- Turns the toothed drive shaft of a filament feeder; its rim also lets a thumb inch the filament.
- Datum: the shaft's axis, and the rear face of its 8 mm shoulder at z = 0; the motor lies toward −z.
- Shaft: knurl 6.3 mm in diameter from z = −2.9 to 0. The shaft is finished before the gear is fitted, and the two are never parted.
- Pinion: steel, 22 teeth, module 0.5, 20°, centres 22 mm apart, z = −9.8 to −1.3. Reduction 3:1.
- A fixed bearing boss, 12.6 mm in diameter, reaches up to z = −3.3.
- A lever swings in front, beyond z = −0.2 and never nearer than 6 mm to the axis.
- The housing's edges are 7 and 9.4 mm from the axis; the rim must stand out past them.
- Torque: 270 N mm, reversing.
- 50,000 a year.

Moulding the gear straight onto the knurl saves a fastener and centres it on the shaft. Acetal runs quietly and dry against the steel pinion.

The 3:1 ratio needs 66 teeth, 34 mm over the tips, which puts the rim well outside the housing. The teeth are 4 mm wide. They carry 270 / 16.5 = 16 N, about 19 MPa at the root (form factor 0.43). Each tooth is 0.1 mm thinner than standard, for backlash.

The web is only 1.5 mm thick, with six ribs of 1.2 mm, so that the rim cools evenly and stays round. Around the hub it is dished forward: a 13.6 mm recess clears the bearing boss by 0.5 mm all round and 0.4 mm endways.

At the knurl the torque makes about 1.5 MPa of shear. The hub shuts off against the shaft's plain shoulder.

CAD program (CadQuery, mm):

```python
"""Large gear."""

from math import acos, cos, degrees, pi, radians, sin, tan
import cadquery as cq

FIT = 0.2  # the drafted recess widens by this, on the radius, toward its mouth
MODULE = 0.5
PRESSURE_ANGLE = 20
GEAR_TEETH = 66
BACKLASH = 0.1
GEAR_BACK = 6.9
GEAR_FRONT = 10.9
RIM_D, WEB_BACK, WEB_T, GEAR_RIBS, GEAR_RIB_W, GEAR_MARK_D, GEAR_MARKS_R = 28, 8.6, 1.5, 6, 1.2, 3, 12
GEAR_HUB_D, GEAR_RIB_ANGLE, DISH_D, DISH_BACK = 9.6, 10, 13.6, 9.3
HOB_BACK = 12.2
KNURL_D = 6.3
MARK_H = 0.2


def level(z):
    return cq.Workplane("XY", origin=(0, 0, z))


def polar(centre, radius, angle):
    return (centre[0] + radius * cos(radians(angle)), centre[1] + radius * sin(radians(angle)))


def spur_outline(plane, module, teeth, backlash=0):
    """Involute teeth, the first on +x."""
    pitch = module * teeth / 2
    base, root, tip = pitch * cos(radians(PRESSURE_ANGLE)), pitch - 1.25 * module, pitch + module
    involute = lambda r: tan(a := acos(base / r)) - a
    half = lambda r: degrees((pi * module / 2 - backlash) / (2 * pitch) + involute(pitch) - involute(r))
    middle, step = (root + tip) / 2, 360 / teeth
    outline = plane.moveTo(*polar((0, 0), root, -half(root)))
    for at in (k * step for k in range(teeth)):
        point = lambda r, a: polar((0, 0), r, at + a)
        outline = (
            outline.threePointArc(point(middle, -half(middle)), point(tip, -half(tip)))
            .threePointArc(point(tip, 0), point(tip, half(tip)))
            .threePointArc(point(middle, half(middle)), point(root, half(root)))
            .threePointArc(point(root, step / 2), point(root, step - half(root)))
        )
    return outline.close()


web_z = WEB_BACK - HOB_BACK
dish_h = DISH_BACK + WEB_T - WEB_BACK

rim = (
    spur_outline(level(GEAR_BACK - HOB_BACK), MODULE, GEAR_TEETH, BACKLASH)
    .extrude(GEAR_FRONT - GEAR_BACK)
    .cut(level(GEAR_BACK - HOB_BACK).circle(RIM_D / 2).extrude(GEAR_FRONT - GEAR_BACK))
)
# drafted recess
recess = cq.Solid.makeCone(
    RIM_D / 2 + FIT, RIM_D / 2, WEB_BACK - GEAR_BACK, pnt=cq.Vector(0, 0, GEAR_BACK - HOB_BACK)
)
ribs = (
    level(web_z)
    .polarArray(RIM_D * 3 / 8, GEAR_RIB_ANGLE, 360, GEAR_RIBS)
    .rect(RIM_D / 4 + 1, GEAR_RIB_W)
    .extrude(dish_h)
)
# ejector pads
pads = (
    level(web_z)
    .polarArray(GEAR_MARKS_R, GEAR_RIB_ANGLE + 180 / GEAR_RIBS, 360, GEAR_RIBS)
    .circle(GEAR_MARK_D / 2)
    .extrude(WEB_T + MARK_H)
)

gear = (
    rim.union(level(web_z).circle(RIM_D / 2).extrude(WEB_T))
    .cut(cq.Workplane(obj=recess))
    .union(level(web_z).circle(GEAR_HUB_D / 2).extrude(HOB_BACK - WEB_BACK))
    .union(ribs)
    .union(pads)
    # the web is dished over the bearing boss
    .union(level(web_z).circle(DISH_D / 2 + WEB_T).extrude(dish_h))
    .cut(level(web_z).circle(DISH_D / 2).extrude(DISH_BACK - WEB_BACK))
    .cut(level(GEAR_BACK - HOB_BACK).circle(KNURL_D / 2).extrude(HOB_BACK - GEAR_BACK))
)

result = gear
```
